- Holds a hose clamp off the frame of a robot tool. Twelve a year.
- The frame offers an M10 thread right through, in plate 10 mm thick at one place and 15 mm at the other.
- The clamp is a 15 mm band with a hole for an M6 screw. It holds three 20 mm hoses, their common centre 23 mm beyond the post's end.
- That centre should be 85 to 110 mm off the frame, so that the hoses can turn with a 60 mm radius.
- Hose and clamp weigh 0.3 kg, shaken at up to 2 g.
- Must tighten with an ordinary spanner. Damp, oily air.

With the clamp adding 23 mm, a 75 mm post puts the hoses' centre 98 mm off the frame, about the middle of the range.

Hexagon bar, 19 mm across flats, gives the spanner its grip with no milling. It is sawn to length, then turned at one end to an M10 stud and tapped M6, 14 mm deep, at the other. Free-cutting steel suits that, with zinc against the damp. The stud is 10 mm long, so it fills the thinner plate and doesn't stick out behind.

The thread's relief, 7.8 mm across, is the weakest place. Hoses and clamp give 0.3 × 19.6 × 0.098 = 0.58 N m there, and the post itself 0.14 N m. That makes 15 MPa, even without the help of the hexagon's shoulder on the plate.

CAD program (OpenSCAD, mm):

```openscad
// Clamp post.

$fn = 96;

eps = 0.01;

PITCH_M6 = 1;
PITCH_M10 = 1.5;

// a post holds each hose clamp off the frame
POST_FLATS = 19;
POST_L = 75;
POST_STUD = [10, 10, PITCH_M10];  // diameter, length, pitch

// What a tapped hole takes out, along +z from its mouth; it ends in the drill's point.
module tapped(d, depth, pitch) {
    pilot_d = d - pitch;
    pilot_depth = depth + 3 * pitch;
    rotate_extrude()
        polygon([
            [0, -eps],
            [d / 2, -eps],
            [d / 2, depth],
            [pilot_d / 2, depth],
            [pilot_d / 2, pilot_depth],
            [0, pilot_depth + 0.3 * pilot_d]
        ]);
}

module hexagon(flats, height) {
    linear_extrude(height)
        circle(r = flats / 2 / cos(30), $fn = 6);
}

module post_hole(length) {
    translate([0, 0, length])
        rotate([180, 0, 0])
            tapped(6, 14, PITCH_M6);
}

// A threaded stud under z = 0, with its chamfer and relief.
module stud(d, length, pitch) {
    depth = round(0.75 * pitch * 10) / 10;
    relief = ceil(1.5 * pitch);
    rotate_extrude()
        polygon([
            [0, -length],
            [d / 2 - depth, -length],
            [d / 2, depth - length],
            [d / 2, -relief],
            [d / 2 - depth, -relief],
            [d / 2 - depth, eps],
            [0, eps]
        ]);
}

difference() {
    union() {
        hexagon(POST_FLATS, POST_L);
        stud(POST_STUD[0], POST_STUD[1], POST_STUD[2]);
    }
    post_hole(POST_L);
}
```
